- A flat shield over a robot's shaft guard. It also holds the rubber pad that a descending carriage meets at the very end of its buffer's stroke.
- It rests on a steel post whose top is 130 mm long along the shaft. The post reaches 78.8 in front of the shaft's axis and 22.8 behind it. The datum is the point of that top over the shaft, halfway along.
- The shaft guard under the post is a square tube, 63.5 wide and centred on the shaft. Its flat top lies 19.05 below the post's top and runs 419 to each side of the datum.
- The pad is 100 x 44 and 16 high, glued on, centred on the datum.
- A ring nut, 42 across, lies on the same post, 52 in front of the datum.
- Beside the pad, the carriage's lowest edges come down to 17 above the level of the post's top.
- Dry air, -10 to 40 °C; 300 a year.

The pad's load should go straight down, not through a bent sheet. The pad's whole footprint, 50 mm to each side and 22 mm to front and back, lies over the post, so the sheet under it is only squeezed. S235 of 3.04 mm is enough for that, laser-cut, bent once and zinc plated.

The front edge stops 25 mm from the datum. The ring nut's edge is at 52 - 21 = 31 mm, so the nut can be turned with the plate in place. The rear edge runs to 40 mm.

Two M4 screws hold the plate, 57 mm each side of the middle. That is 7 mm beyond the pad's ends, so a worn pad can be reached and changed together with its plate, and both screws still land on the 130 mm post.

The shield runs 330 mm to the left and 260 mm to the right, with its left end turned down by 18 mm, which stops 1 mm above the guard. At 3 mm thick it stays well under the carriage.

The part in FreeCAD (millimetres):

```python
"""Buffer plate. The flat shield over the shaft guard; it carries the pad that ends the buffer's stroke."""

import FreeCAD as App
import Part
from FreeCAD import Vector

T15 = 1.52
T2 = 1.9
T23 = 2.28
T3 = 3.04
T5 = 4.76
T6 = 6.35
BEND_R = {T15: 2, T2: 3, T23: 3, T3: 4, T5: 5, T6: 8}  # inside radius for each thickness
CLEAR = {3: 3.4, 4: 4.5, 5: 5.5, 6: 6.6, 8: 9, 10: 11}  # ISO 273 medium holes
BUFFER_PLATE = (-330, 260)
BUFFER_PLATE_YS = (-25, 40)
BUFFER_SCREW_US = (-57, 57)
PY = Vector(0, 1, 0)
PZ = Vector(0, 0, 1)


def bent(path, t):
    """The section of a sheet bent once to the right, whose one face follows path; the metal lies to its left."""
    r = BEND_R[t]
    start, corner, end = [Vector(x, 0, z) for x, z in path]
    before = (corner - start).normalize()
    after = (end - corner).normalize()
    n0 = Vector(-before.z, 0, before.x)
    n1 = Vector(-after.z, 0, after.x)
    middle = (n0 + n1).normalize()
    centre = corner - middle * (r / middle.dot(n0))
    face = [centre + n * r for n in (n0, middle, n1)]
    back = [centre + n * (r + t) for n in (n1, middle, n0)]
    back_start = start + n0 * t
    back_end = end + n1 * t
    edges = [
        Part.LineSegment(start, face[0]).toShape(),
        Part.Arc(*face).toShape(),
        Part.LineSegment(face[2], end).toShape(),
        Part.LineSegment(end, back_end).toShape(),
        Part.LineSegment(back_end, back[0]).toShape(),
        Part.Arc(*back).toShape(),
        Part.LineSegment(back[2], back_start).toShape(),
        Part.LineSegment(back_start, start).toShape(),
    ]
    return Part.Face(Part.Wire(edges))


def along_y(section, y0, y1):
    """Extrudes a section drawn in (x, z)."""
    return section.translated(PY * y0).extrude(PY * (y1 - y0))


def plate_holes(points, d, t):
    return [Part.makeCylinder(d / 2, t, Vector(x, y, 0), PZ) for x, y in points]


plate = along_y(bent([(BUFFER_PLATE[0], -18), (BUFFER_PLATE[0] + 20, 0), (BUFFER_PLATE[1], 0)], T3), *BUFFER_PLATE_YS)
for hole in plate_holes([(u, 0) for u in BUFFER_SCREW_US], CLEAR[4], T3):
    plate = plate.cut(hole)

result = plate
Part.show(result)
```
